A rope anchor on an underwater platform turns on an upright shank 49.7 mm in diameter, and this part is the bearing between that shank and a steel sleeve 70 mm outside with a 56 mm bore, 84 mm long and chamfered 1 mm at its mouths. Measured from the sleeve's lower face, a retaining disc of 66 mm on the shank's end lies 3.4 mm below, and it comes up against the bearing when the rope pulls with up to 5 kN, leaning 11°, at a point 112 mm above that face. The anchor turns slowly and seldom, in fresh water and without grease; six are needed a year.

The bearing has to take a pull along the shank and a small tilt, with water as its only lubricant. Phosphor bronze runs on stainless steel without seizing, and a piece this thin is best turned from tube.

The body is 56.04 mm outside for a press fit and 50 mm inside, a wall of 3 mm. At 83 mm it stops 1 mm short of the sleeve's top. The rope's side pull, 5 kN × sin 11° = 950 N, acts 70 mm above the body's middle and gives about 6 × 67,000 / (50 × 83²) + 0.2 = 1.4 MPa at the edges.

The pull itself goes through a flange 3 mm thick, which leaves the disc 0.4 mm of play. At 66 mm it is as wide as the disc. Against the chamfered sleeve it bears 5,000 / (π/4 × (66² − 58²)) = 6.4 MPa. The flange goes on from below, so the rope can only press the bush further in. The leading end is tapered to start the press.

The part in FreeCAD (millimetres):

```python
"""Anchor bush. Pressed in from below; its flange bears the rope's pull."""

import FreeCAD as App
import Part
from FreeCAD import Vector

DECK_TOP, DECK_WEB, DECK_BOTTOM = 3, 79, 2  # layers of the platform's deck, which the sleeve passes through: together its length of 84
DECK_UNDER = -(DECK_TOP + DECK_WEB + DECK_BOTTOM)
SHANK_D, SLEEVE_BORE, SLEEVE_D, THRUST_T = 50, 56, 70, 3  # THRUST_T: the flange of the bush


def lathe(*profile):
    """Revolves corners (diameter, z) about z."""
    points = [Vector(d / 2, 0, z) for d, z in profile]
    face = Part.Face(Part.makePolygon(points + points[:1]))
    return face.revolve(Vector(0, 0, 0), Vector(0, 0, 1), 360)


h, d = -DECK_UNDER - 1, SLEEVE_BORE + 0.04
result = lathe((SHANK_D, -THRUST_T), (SLEEVE_D - 4, -THRUST_T), (SLEEVE_D - 4, 0), (d, 0), (d, h - 1), (d - 1, h), (SHANK_D + 1, h), (SHANK_D, h - 1))
Part.show(result)
```
